A robot's two rear wheels sit on a beam that rocks about a fore-and-aft pivot, so that all four wheels stay on the floor. Design the beam. Heights are from the floor, and widths from the pivot.

- Pivot axis at 86. The pivot's block offers a flat top at 108, 38 wide and 77 long, with four M6 threads at 11 to each side and 12 fore and aft.
- Wheel carriers: flat plates, 60 wide, whose inner faces stand at 187 each side. Each has three 6.6 mm holes, 20 apart, at height 118.
- Rubber stops at 140 each side, with their tips at 132, must be met at about 1.5 degrees of tilt.
- Spring plungers at 170 each side touch the beam when it is level, and press down with 400 N on the side that rises.
- Each wheel pushes up with 550 N at 228.
- 50 a year.

Everything this beam meets is flat, so a length of flat bar will do: aluminium 6061, 60 x 20 mm, sawn to 374 mm.

The stops set the thickness. With the underside on the block at 108 and the top at 128, the bar rises 3.7 mm at 140 when it tilts 1.5 degrees, and meets the tips at 132 just after.

Four plain 6.6 mm holes take the screws into the pivot block. That is the weakest section: 550 N x 217 mm = 119 Nm on (60 - 13.2) x 20² / 6 = 3,120 mm³, or 38 MPa. The plungers press on the plain top face.

Each end has three M6 threads at mid-height, with 7 mm of metal above and below.

The model, in FreeCAD:

```python
"""Rocking axle. A length of flat bar."""

import math
import FreeCAD as App
import Part
from FreeCAD import Vector

THREADS = {6: (1, 6.6)}
DRILL_POINT = 118
TRAY_X = 190
TRAY_T = 3
MOTOR_X = TRAY_X - TRAY_T
ROCKER_Z = 108
ROCKER_W = 60
ROCKER_H = 20
AXLE_SCREWS = [(y, ROCKER_Z + ROCKER_H / 2) for y in (-20, 0, 20)]
PIVOT_SCREWS = [(x, y) for x in (-11, 11) for y in (-12, 12)]


def turned(profile):
    """The solid of a profile (radius, height) about the z axis."""
    points = [Vector(r, 0, z) for r, z in profile]
    face = Part.Face(Part.makePolygon(points + points[:1]))
    return face.revolve(Vector(0, 0, 0), Vector(0, 0, 1), 360)


def thread_depth(d):
    return 2 * d + 1


def tapped(d, points, normal):
    """Blind tapped holes for screws that go so deep; the tap goes further, and the drill further still."""
    reach, pitch = thread_depth(d), THREADS[d][0]
    core, depth, floor = (d - pitch) / 2, reach + 1.3 * pitch, reach + 3 * pitch
    hole = turned([(0, 0), (d / 2, 0), (d / 2, -depth), (core, -depth), (core, -floor), (0, -floor - core / math.tan(math.radians(DRILL_POINT / 2)))])
    rotation = App.Rotation(Vector(0, 0, 1), normal)
    return [hole.transformed(App.Placement(p, rotation).toMatrix()) for p in points]


def clearance(d, points, depth):
    """Clearance holes for screws of this thread."""
    return [Part.makeCylinder(THREADS[d][1] / 2, depth, p) for p in points]


axle = Part.makeBox(2 * MOTOR_X, ROCKER_W, ROCKER_H, Vector(-MOTOR_X, -ROCKER_W / 2, ROCKER_Z))
holes = clearance(6, [Vector(x, y, ROCKER_Z) for x, y in PIVOT_SCREWS], ROCKER_H)
holes += tapped(6, [Vector(MOTOR_X, y, z) for y, z in AXLE_SCREWS], Vector(1, 0, 0))
holes += tapped(6, [Vector(-MOTOR_X, y, z) for y, z in AXLE_SCREWS], Vector(-1, 0, 0))

result = axle.cut(holes)
Part.show(result)
```
